- Purpose: keep the stray field of a brake and motor away from magnetic angle sensors, and hold down a bearing's spring washer.
- Datum: the housing deck on which it lies; upward plus.
- Below: a bearing bore of 42 mm. The washer in it, 35 to 41.6 mm, pushes up with 75 N.
- Posts: four, M2.5, 5 mm across flats, on a 56 mm circle at 45° and every 90°. They clamp the plate to the deck.
- Between the posts, cable ways open from a radius of 26.5 mm outward and must stay free.
- In the middle turns a collar of 33.5 mm diameter. Above, a turning disc of 46 mm has its underside at +1.8 mm.
- Indoors, dry. 1,500 a year.

A shield has to lead the field round the sensors, so the plate is soft steel, DC01. It is flat, so it is laser cut, tumbled and zinc plated.

The ring is 50 mm outside, which keeps it 1.5 mm inside the cable ways. Its 35 mm bore clears the turning collar by 0.75 mm and still covers the washer. Four ears, 7 mm wide, reach out to the posts, with 1.5 mm fillets at their roots.

The washer's 75 N puts about 19 N on each ear, some 6.3 mm inside the post's edge. At 1 mm thickness this bends the ear with 6 x 19 x 6.3 / (7 x 1²) = about 100 MPa, which soft steel carries. The turning disc above still has 0.8 mm of air.

CAD program (CadQuery, mm):

```python
"""Shield plate."""

import math
import cadquery as cq

CLEARANCE = {2: 2.4, 2.5: 2.9, 3: 3.4}
COVER_SCREWS = [45 + 90 * k for k in range(4)]
STANDOFF_CIRCLE = 56
SHIELD_D, SHIELD_BORE, SHIELD_T, EAR_W = 50, 35, 1, 7
EAR_ROOT = 1.5


def polar(diameter, angles):
    """Points (x, y) on a circle."""
    return [(diameter / 2 * math.cos(math.radians(a)), diameter / 2 * math.sin(math.radians(a))) for a in angles]


def eared_ring(outside, bore, hole, thickness):
    """A flat ring with an ear for each standoff."""
    ring = cq.Workplane("XY").circle(outside / 2).extrude(thickness)
    for angle in COVER_SCREWS[:2]:
        ring = ring.union(
            cq.Workplane("XY").slot2D(STANDOFF_CIRCLE + EAR_W, EAR_W, angle).extrude(thickness)
        )

    def at_ear_root(edge):
        c = edge.Center()
        return abs(math.hypot(c.x, c.y) - outside / 2) < 0.01 and min(abs(c.x), abs(c.y)) > 1

    return (
        ring.edges("|Z").filter(at_ear_root).fillet(EAR_ROOT)
        .faces(">Z").workplane(origin=(0, 0, 0))
        .hole(bore)
        .pushPoints(polar(STANDOFF_CIRCLE, COVER_SCREWS))
        .hole(hole)
    )


result = eared_ring(SHIELD_D, SHIELD_BORE, CLEARANCE[2.5], SHIELD_T)
```
